A 0.5 g camera lies loose on two ribs in the nose of a toy quadcopter. Something has to keep it down, take up the moulding tolerances and stop it rattling while the rotors run at up to 55,000 rpm.

Take the front edge of the camera body's flat top as datum. The body is 6.4 mm wide, but its edges from front to back are rounded by 0.4 mm, which leaves a flat 5.6 mm wide. The top runs 2.6 mm back; behind it at least 1 mm is free. When the cover closes, two ribs come down over the top's whole depth. Each is 0.9 mm thick, they stand 1.8 mm either side of the middle, and their undersides stop 0.65 mm above the body. In a 1 m fall the camera pushes up with about 1.6 N.

The piece must stay in place on the camera while the cover is lowered. Quantity: 100,000 a year.

The gap of 0.65 mm varies with two mouldings and the camera, so a soft piece suits it better than a hard shim. I use foam 1 mm thick. The ribs squeeze it by 0.35 mm, about a third, so it still presses if the gap opens by 0.1 or 0.2 mm.

It is 6 mm wide. The ribs' outer faces are 4.5 mm apart, which leaves 0.75 mm of foam beyond each, and the pad still stays within the body's 6.4 mm. Its sides reach 0.2 mm past the flat, over the rounded edges, where no rib presses. It is 3 mm deep, so it covers the top's full depth and overhangs 0.4 mm into the free space behind.

The underside is adhesive and holds the pad on the camera until the cover is on. A steel-rule die cuts it from sheet as a plain rectangle with 0.6 mm corners.

The part in build123d (millimetres):

```python
"""Camera pad. z = 0 is the adhesive underside, +y points to the camera's front, and the origin lies 1.5 mm behind the front edge of the body's top."""

from build123d import *

CAMERA_PAD_SIZE = (6, 3, 1)
PAD_R = 0.6
size = CAMERA_PAD_SIZE

with BuildPart() as piece:
    with BuildSketch():
        RectangleRounded(*size[:2], PAD_R)
    extrude(amount=size[2])

result = piece.part
```
